This is the upright skin of the robot's opening nose. It joins a flat top plate and a domed crown, and everything else on the hood hangs from it. Zero is the nose's upright axis at deck height.

- Deck below: 220 mm to each side, with a front arc of radius 255. Stay within that outline.
- Fixed body: its front edge is 74 mm behind zero, on the same width.
- Hinge axis: 73 mm behind and 458 mm up; the hood swings forward and up by 105°.
- Top plate: its underside is 447 mm up, as far as 60 mm ahead.
- Crown: its seat falls straight from there to 322 mm up at the front tip.
- Lock: 19 mm barrel with flats 16 mm apart, 48° to the left, 42 mm up.
- Buffers: the shut nose stands on the deck on two rubber buffers, 28° to each side. Their lugs are welded to the inside of this skin, 16 mm up.

A person leaning on the top brings 400 N into the sides. Public indoor use; 12 a year.

At 12 a year a pressed or moulded nose would never repay its tool. The wall curves in one direction only, so it can be one laser-cut blank of 2 mm 5052 aluminium, rolled. The alloy rolls and welds well, and the top plate is welded on.

The plan follows the deck's 255 mm arc for 55° to each side, then a short flat and a 40 mm corner into straight sides. Unrolled, that is about 930 mm long and 445 mm high.

The upper edge is level under the top plate, then slants at 33° for the crown. All of that is cut in the flat.

I leave 2 mm to the deck and 2 mm to the body. The rear edge starts 1 mm ahead of the hinge axis and swings forward, away from the body.

The lock's hole has flats 16.2 mm apart, so the barrel cannot turn with the key. If one side takes the full 400 N over its 132 mm under the plate, it sees 1.5 MPa.

The part in CadQuery (millimetres):

```python
"""Nose wall. x points forward, y to the left, z up; the brief's zero, the nose's axis at deck height, lies at (165, 0, 320)."""

import math
import cadquery as cq

SHEET = 2
PLATE = 3
EDGE_BREAK = 0.3
HALF = 220  # half the width of base and body
DECK_Z = 320
NOSE_X, NOSE_R = 165, 255
BODY_SEAM = 92
BODY_TOP = 770
HOOD_GAP = 2  # between the shut hood and both deck and body
HOOD_REAR = BODY_SEAM + HOOD_GAP / 2
CREASE_X, BROW_Z = 225, 645  # the crown falls from the crease to the brow
NOSE_ARC, NOSE_CORNER_R = 55, 40
LOCK_ANGLE = 48
LOCK_Z = 362
LOCK_PLAY = 0.2
CAM_LOCK_D = 19  # barrel's thread
CAM_LOCK_FLAT = 16  # barrel across its two flats


def sin(degrees):
    return math.sin(math.radians(degrees))


def cos(degrees):
    return math.cos(math.radians(degrees))


def on_nose(radius, angle, z):
    """A place on an arc about the nose's axis, looking outward, with its y axis up."""
    return cq.Plane(
        origin=(NOSE_X + radius * cos(angle), radius * sin(angle), z),
        xDir=(-sin(angle), cos(angle), 0),
        normal=(cos(angle), sin(angle), 0),
    )


HOOD_LOCK = on_nose(NOSE_R, LOCK_ANGLE, LOCK_Z)
CROWN_FALL = math.degrees(math.atan2(BODY_TOP - BROW_Z, NOSE_X + NOSE_R - CREASE_X))
CROWN_PLANE = cq.Plane(
    origin=(CREASE_X, 0, BODY_TOP),
    xDir=(cos(CROWN_FALL), 0, -sin(CROWN_FALL)),
    normal=(sin(CROWN_FALL), 0, cos(CROWN_FALL)),
)
CROWN_RIM = PLATE * cos(CROWN_FALL)  # the crown ends in a rim that stands on the wall and is as deep as the hood's top


def hood_plan(rear, z):
    """Straight sides, a tight corner, a short flat and the nose's arc."""
    arc_x, arc_y = NOSE_X + NOSE_R * cos(NOSE_ARC), NOSE_R * sin(NOSE_ARC)
    flat = (HALF - arc_y - NOSE_CORNER_R * (1 - sin(NOSE_ARC))) / cos(NOSE_ARC)
    flat_x, flat_y = arc_x - flat * sin(NOSE_ARC), arc_y + flat * cos(NOSE_ARC)
    side_x = flat_x - NOSE_CORNER_R * cos(NOSE_ARC)
    return (
        cq.Workplane("XY", origin=(0, 0, z))
        .moveTo(rear, -HALF)
        .lineTo(side_x, -HALF)
        .tangentArcPoint((flat_x, -flat_y), relative=False)
        .lineTo(arc_x, -arc_y)
        .threePointArc((NOSE_X + NOSE_R, 0), (arc_x, arc_y))
        .lineTo(flat_x, flat_y)
        .tangentArcPoint((side_x, HALF), relative=False)
        .lineTo(rear, HALF)
        .close()
    )


wall_foot = DECK_Z + HOOD_GAP
above_crown = cq.Workplane(CROWN_PLANE).workplane(offset=-CROWN_RIM).rect(1000, 1000).extrude(200)
form = hood_plan(HOOD_REAR, wall_foot).extrude(BODY_TOP - PLATE - wall_foot).cut(above_crown)

# sides, corners, flats and nose, each thickened inward
panels = [
    face.thicken(-SHEET)
    for face in form.faces().vals()
    if abs(face.normalAt().z) < 0.01 and face.normalAt().x > -0.5
]
wall = cq.Workplane(obj=panels[0].fuse(*panels[1:]).clean())

lock_plane = cq.Workplane(HOOD_LOCK).workplane(offset=-2 * SHEET)
lock_hole = (
    lock_plane.circle((CAM_LOCK_D + LOCK_PLAY) / 2)
    .extrude(4 * SHEET)
    .intersect(lock_plane.rect(CAM_LOCK_FLAT + LOCK_PLAY, 2 * CAM_LOCK_D).extrude(4 * SHEET))
)
wall = wall.cut(lock_hole)


def is_cut_edge(edge):
    """Foot, rear and lock hole; the top edge lies under the crown and the hood's top."""
    centre = edge.Center()
    return edge.Length() > PLATE and (
        centre.z < wall_foot + 0.01
        or centre.x < HOOD_REAR + 0.01
        or (centre - HOOD_LOCK.origin).Length < CAM_LOCK_D
    )


result = wall.edges().filter(is_cut_edge).chamfer(EDGE_BREAK)
```
